A robot thumb's middle joint is bent by one long link, which shares its space with the thumb's linear drive. The link turns on two 2.5 mm pins, 79.68 mm apart, in slots 3.3 wide. Datum: the rear pin, x toward the front pin, z toward the thumb's back.

The drive is a cylinder lying partly over the link. With the thumb straight, which is the tightest case, its underside above the link is at z = -2.5 where the thick part begins, at x = 21, and rises to z = 0.9 at x = 57. Behind that it is slim and passes beside the link. With the thumb closed, a boss of the carrier lies under the link's rear end: its top slopes from z = -3.4 below the rear pin to z = -4.6 at x = 6, and falls away beyond. The floor of the thumb is at z = -16 near x = 22.

Design for a 50 N knock on the straight thumb's tip, which pulls 885 N through the link. 200 a year; dry.

A straight bar would run into the drive, so the link dips under it and is deepest at x = 21.6, where the drive's underside is lowest. There its middle lies 7.8 mm off the line of pull, and that offset sets the section there.

The link is 3 mm sheet and 9.6 mm deep at the kink. The knock bends it with 885 x 7.8 = 6,900 N mm, or 150 MPa, and the straight pull adds 31. The total of about 180 MPa is under even the yield of 304, near 205. At 8 mm deep, with the same upper edge, the sum is 230, which would make the kink the weakest place, so the depth stays.

The weakest place is behind the kink, near x = 12. There the link is only 6.4 mm deep, square to its run, and its middle is 3.9 mm off the line of pull: 885 x 3.9 = 3,450 N mm is 168 MPa, and the straight pull adds 42. That makes 210, just over the yield of 304, so the knock could leave a link of 304 bent. The sheet is therefore 2205 duplex stainless steel, which yields at 450 or more, over twice that sum. It is dearer than 304, but the link weighs only 13 g.

The upper edge at the kink is at z = -3, half a millimetre under the drive, and rises with it toward the front. Behind the kink the lower edge slopes down from the eye gently enough to pass over the carrier's boss. Laser cutting gives this outline as easily as a straight one. The holes are reamed to 2.53 mm for a running fit, with a carbide reamer, as duplex is harder on tools than 304.

The model, in OpenSCAD:

```openscad
// Thumb first link, drawn flat: y here is the brief's z, and the thickness runs along z.
// Kinked, so that it passes under the thumb's drive, and deepest where it is bent most. 50 N on the straight thumb's tip is 885 N in it: 180 MPa at the kink, and 210 near x = 12.
// So it is cut from 2205 duplex sheet, which yields at 450 or more; 304 yields near 205.

$fn = 96;
eps = 0.01;

PIN_D = 2.5;
RUN = 0.03;
LINK_T = 3;
LINK_EYE_R = 2.5;
THUMB_BASE_LONG = 78.5;
CARRIER_PIN = [3.2, 7.3];  // from the base pivot, thumb straight
THUMB_MIDDLE_PIN = [3.3, -5.8];
// its deepest place; where its edges pass the carrier and the drive
THUMB_LINK_KINK = [21.6, -7.8];
THUMB_LINK_DEEP = 9.6;
THUMB_LINK_HEEL = [4.1, -3.9];
THUMB_LINK_CREST = [55.6, 0.4];

// The direction from a circle's centre to its tangent with the next circle.
function tangent(a, b) =
    let (step = [b[0] - a[0], b[1] - a[1]])
    atan2(step[1], step[0]) - acos((a[2] - b[2]) / norm(step));

function wrap(angle) = (angle % 360 + 360) % 360;

// An outline that runs counter-clockwise round circles [u, v, r]; r < 0 is a hollow.
module lobes(circles) {
    n = len(circles);
    polygon([
        for (i = [0 : n - 1])
            let (
                c = circles[i],
                arrive = tangent(circles[(i + n - 1) % n], c),
                leave = tangent(c, circles[(i + 1) % n]),
                way = sign(c[2]),
                turn = wrap(way * (leave - arrive)),
                steps = max(1, ceil($fn * turn / 360))
            )
            for (k = [0 : steps])
                let (angle = arrive + way * turn * k / steps)
                [c[0] + c[2] * cos(angle), c[1] + c[2] * sin(angle)]
    ]);
}

function link_length(length, fixed_pin, driven_pin) =
    round(100 * norm([length, 0] + driven_pin - fixed_pin)) / 100;

length = link_length(THUMB_BASE_LONG, CARRIER_PIN, THUMB_MIDDLE_PIN);
x = THUMB_LINK_KINK[0];
z = THUMB_LINK_KINK[1];
half = THUMB_LINK_DEEP / 2;
heel = THUMB_LINK_HEEL;
crest = THUMB_LINK_CREST;
r = 6;

difference() {
    linear_extrude(LINK_T)
        lobes([
            [0, 0, LINK_EYE_R],
            [heel[0], heel[1] - r, -r],
            [x, z - half + r, r],
            [length - 4, -3.6, -1.5],
            [length, 0, LINK_EYE_R],
            [length - 4, 2.8, -1.5],
            [crest[0], crest[1] - r, r],
            [x, z + half + r, -r]
        ]);
    for (u = [0, length])
        translate([u, 0, -eps])
            cylinder(d = PIN_D + RUN, h = LINK_T + 2 * eps);
}
```
